Cups hang in a turning disc. Design the fixed part below it that keeps them in, catches drips and throws each used cup out.

Origin: spindle axis; x forward, y to the left, z up from the bench, in mm. The disc is 162 across, underside z 109, with twelve pockets open at the rim. Cup bodies, 13.5 across under a flange of 17, hang at radius 70 down to z 78. The disc turns clockwise from above. The needle works at x −70, y 0; after it a cup must leave at the rear left, into a tray beyond y 34. A sensor behind looks forward along y 0, z 95 to 101.

Three M4 pillars, 7 across flats, end at z 76: (6, ±54), (−50, −3). The spindle is 8 thick; its hub, 16 across, begins at z 80. Below, a ledge falls from z 71 (x −56) to 67 (x 20). Its openings, back from x 12, lead to bearings and motor: keep them dry. A jammed cup pushes with 5.4 N. 400 a year.

Ring, drip floor and ejector must keep their places to each other, so they are one moulding, shaped like a bowl that leaves a two-part mould in a straight pull. PBT-GF30 is stiff and stands disinfectant.

The ring is 162 across, with its top 1 under the disc. Its 3.4 wall leaves the cups 0.5 to 0.85. The floor, 2.5 thick, lies 2.5 under them and rests on the pillars. It reaches forward to x 18, past the ledge's openings, and ends in a low dam. Round the spindle a collar rises to z 79 under the hub, so drips fall outside it.

The ejector is a 4 thick arc of radius 81.6 about (17, 26). It begins at radius 61, inward of the cup, and leads it outward through a gap in the ring. Beyond y 20 the floor ends, and the cup drops.

Above z 90 the ring stops short of y −4, clear of the sensor's view. Walls have 0.6° of draft; the ring's end at the gap leans 3.5°, since the mould shuts beside it.

CAD program (build123d, mm):

```python
"""Guard ring. The ring keeps the cups in their pockets. Its floor catches drips, and its ejector wipes each used cup out of the carousel."""

import functools
import math
from build123d import *

SHEET = 2
FOOT_H = 6
DECK = FOOT_H + SHEET
POCKET_R = 70
RING_D, RING_Z, RING_H = 162, 89, 19
RING_WALL, RING_DRAFT, GUARD_COLLAR = 3.4, 0.6, (9.5, 14.5, 79)
FLOOR_Z, FLOOR_T, FLOOR_NOSE, FLOOR_LEAN, FLOOR_RIM, FLOOR_DAM = 73, 2.5, ((18, 57), (-16, 86)), 3, 77.2, 76.8  # the drip floor under the carousel
GUARD_PILLAR = 40
GUARD_PILLARS = [(6, -54), (6, 54), (-50, -3)]
HOOK_AT, HOOK_R, HOOK_T, HOOK_BEVEL = (17, 26), 81.6, 4, (2, 5)  # the ejector's arc meets each pocket's flank at 70 degrees, so that no cup wedges
HOOK_Y, GAP_Y, DROP_Y = 3, 1.4, 20  # where the ejector begins, the ring ends and the floor ends
SIGHT_Y, SIGHT_Z = -4, 90  # above this height the ring ends earlier, so that the cup sensor looks along the pocket
GAP_LEAN, ROOT_R, BOSS_ROOT_R = 3.5, 1.5, 0.6  # the ring's end leans, since the mould shuts beside it; ring, ejector and bosses are rounded into the floor
BLOCK_H = 25
DRIVE_T = 3
DRIVE_Z = DECK + BLOCK_H
Z = Vector(0, 0, 1)
LOW = (Align.CENTER, Align.CENTER, Align.MIN)
HIGH = (Align.CENTER, Align.CENTER, Align.MAX)
CLEAR = {3: 3.4, 4: 4.5}


def on(points, way):
    """Places whose z points along way."""
    return [Plane(Vector(p), z_dir=way).location for p in points]


def drill(points, way, d, depth):
    """Holes into a face that looks along way."""
    with Locations(*on(points, way)):
        Cylinder(d / 2, depth, align=HIGH, mode=Mode.SUBTRACT)


def turned(*profile):
    """A solid of revolution about z, from its corners (diameter, z)."""
    with BuildPart(mode=Mode.PRIVATE) as part:
        with BuildSketch(Plane.XZ):
            with BuildLine():
                Polyline(*[(d / 2, z) for d, z in dict.fromkeys(profile)], close=True)
            make_face()
        revolve(axis=Axis.Z)
    return part.part


def outline(*corners):
    """A face from its corners (u, v) or (u, v, radius)."""
    with BuildSketch(mode=Mode.PRIVATE) as sketch:
        with BuildLine():
            Polyline(*[c[:2] for c in corners], close=True)
        make_face()
        for corner in corners:
            if len(corner) > 2:
                fillet(sketch.vertices().sort_by_distance((*corner[:2], 0))[0], corner[2])
    return sketch.sketch


def level(points, z):
    return [(p[0], p[1], z) for p in points]


RING_TOP, FLOOR_TOP, GUARD_SEAT = RING_Z + RING_H, FLOOR_Z + FLOOR_T, DRIVE_Z + DRIVE_T + GUARD_PILLAR


def ring_d(z, wall=0.0):
    return RING_D - 2 * wall - 2 * (RING_TOP - z) * math.tan(math.radians(RING_DRAFT))


def hook_body(wall=0.0):
    """All that lies behind the ejector's face; its bevel leaves a cup's flange nothing to land on. With a wall, all behind its back."""
    (bevel, fall), slant = HOOK_BEVEL, (RING_TOP - FLOOR_Z) * math.tan(math.radians(RING_DRAFT))
    corners = [(wall, FLOOR_Z), (wall - slant, RING_TOP)] if wall else [(0, FLOOR_Z), (slant, RING_TOP - fall), (slant + bevel, RING_TOP)]
    return Location(HOOK_AT) * turned((0, FLOOR_Z), *[(2 * (HOOK_R - back), z) for back, z in corners], (0, RING_TOP))


def rear_quarter(near):
    """The plan of the quarter behind the carousel in which the cups leave, from that y on."""
    return outline((-RING_D, near), (-POCKET_R / 2, near), (-POCKET_R / 2, RING_D), (-RING_D, RING_D))


def ring_gap():
    """The gap through which the cups leave, in three steps; the ejector stands in it."""
    with BuildPart(mode=Mode.PRIVATE) as gap:
        for near, low in ((SIGHT_Y, SIGHT_Z), (GAP_Y, FLOOR_RIM), (DROP_Y, FLOOR_Z)):
            with BuildSketch(Plane.XY.offset(low)):
                add(rear_quarter(near))
            extrude(amount=RING_TOP - FLOOR_Z, taper=-GAP_LEAN)
    return gap.part


def floor_nose(back=0.0):
    """All that lies ahead of the floor, whose two front corners are cut off."""
    (nose, half), (tail, wide) = FLOOR_NOSE
    side = [(nose - back, half - back / 2), (tail - back, wide - back / 2), (RING_D, RING_D)]
    return outline(*[(x, -y) for x, y in side], *side[::-1])


@functools.cache
def guard_body():
    """The guard ring as one solid, with all that is formed from below."""
    bore, _, collar = GUARD_COLLAR
    with BuildPart(mode=Mode.PRIVATE) as body:
        add(turned((0, RING_TOP), (RING_D, RING_TOP), (ring_d(FLOOR_TOP), FLOOR_TOP), (ring_d(FLOOR_TOP) - 2 * FLOOR_T, FLOOR_Z), (bore + 0.2, FLOOR_Z), (bore, collar), (0, collar)))
        with BuildSketch(Plane.XY.offset(FLOOR_Z)):  # ahead of the floor only the ring stands out
            add(floor_nose())
        extrude(amount=RING_Z - FLOOR_Z, taper=FLOOR_LEAN, mode=Mode.SUBTRACT)
        with Locations(*level(GUARD_PILLARS, FLOOR_Z)):  # sockets for the pillars' heads
            Cone(4.6, 4.2, GUARD_SEAT - FLOOR_Z, align=LOW, mode=Mode.SUBTRACT)
        drill(level(GUARD_PILLARS, GUARD_SEAT + FLOOR_T), Z, CLEAR[4], FLOOR_T)
    return body.part


def guard_room():
    """The room inside the guard ring, less its collar, its ejector and its bosses, and rounded at the floor."""
    _, boss, collar = GUARD_COLLAR
    with BuildPart(mode=Mode.PRIVATE) as room:
        add(turned((0, collar), (boss, collar), (boss + 0.2, FLOOR_TOP), (ring_d(FLOOR_TOP, RING_WALL), FLOOR_TOP), (ring_d(RING_TOP, RING_WALL), RING_TOP), (0, RING_TOP)))
        with BuildPart(mode=Mode.SUBTRACT):  # the ejector, and the floor's rim behind it
            with BuildSketch(Plane.XY.offset(FLOOR_Z)):
                add(rear_quarter(HOOK_Y))
            extrude(amount=RING_TOP - FLOOR_Z, taper=RING_DRAFT)
            add(hook_body(), mode=Mode.INTERSECT)
            with BuildSketch(Plane.XY.offset(FLOOR_Z)):
                add(rear_quarter(DROP_Y - FLOOR_T))
            extrude(amount=RING_TOP - FLOOR_Z, taper=RING_DRAFT)
            add(hook_body(HOOK_T), mode=Mode.SUBTRACT)
        fillet(room.edges().group_by(Axis.Z)[0], ROOT_R)
        with Locations(*level(GUARD_PILLARS, FLOOR_TOP)):
            Cone(7, 6.6, GUARD_SEAT - FLOOR_Z, align=LOW, mode=Mode.SUBTRACT)
        fillet(room.edges(Select.LAST).group_by(Axis.Z)[0], BOSS_ROOT_R)
    return room.part


with BuildPart() as guard:
    add(guard_body())
    add(guard_room(), mode=Mode.SUBTRACT)
    with BuildPart():  # a dam; what the floor can't hold runs off here, ahead of the ledge's openings
        with BuildSketch(Plane.XY.offset(FLOOR_Z)):
            add(floor_nose(FLOOR_T))
        extrude(amount=FLOOR_DAM - FLOOR_Z)
        add(guard_body(), mode=Mode.INTERSECT)
    with BuildPart(mode=Mode.SUBTRACT):
        add(ring_gap())
        add(hook_body(), mode=Mode.SUBTRACT)

result = guard.part
```
